- A soft seat on the upper face of a prosthetic foot's heel, where a foot shell or shoe rests against the metal plate.
- The plate is 72 mm wide there and ends 92 mm behind the ankle's axis, with R24 corners. Its upper face slopes down toward the heel by 4.6 degrees.
- An ankle bracket covers the plate up to 29 mm behind the axis. Keep clear of it.
- Only the shell or shoe presses on the pad; the wearer's weight goes through the underside of the plate.
- Nothing may be screwed into the plate here.
- Sweat, dust, indoor temperatures.
- Ten a year.

Nothing here carries the wearer, so the pad only has to be soft, stay put and resist sweat. Rubber sheet does this, bonded to the plate.

I keep the thickness even at 6 mm. The pad then lies flat on the sloping plate and follows its 4.6 degrees, and no wedge has to be shaped.

Its front edge is straight and starts 35 mm behind the ankle's axis, 6 mm clear of the bracket. From there it covers the full 72 mm width to the end of the heel and repeats the plate's R24 corners, so the shell rests on rubber right out to the plate's outline. The plate's rim below the pad stays uncovered, and a tight shell can still rub on it.

With a constant thickness and no holes, the whole part is one outline. A laser cuts it from sheet without a die, which suits ten a year.

The model, in CadQuery:

```python
"""Heel pad."""

import cadquery as cq

HEEL_PAD_T = 6
HEEL_X = 92
HEEL_PAD_X = 35
FOOT_HALF = 36
HEEL_R = 24

pad = (
    cq.Workplane("XY", origin=(HEEL_PAD_X, 0, 0))
    .box(HEEL_X - HEEL_PAD_X, 2 * FOOT_HALF, HEEL_PAD_T, centered=(False, True, False))
    .faces(">X")
    .edges("|Z")
    .fillet(HEEL_R)
)

result = pad
```
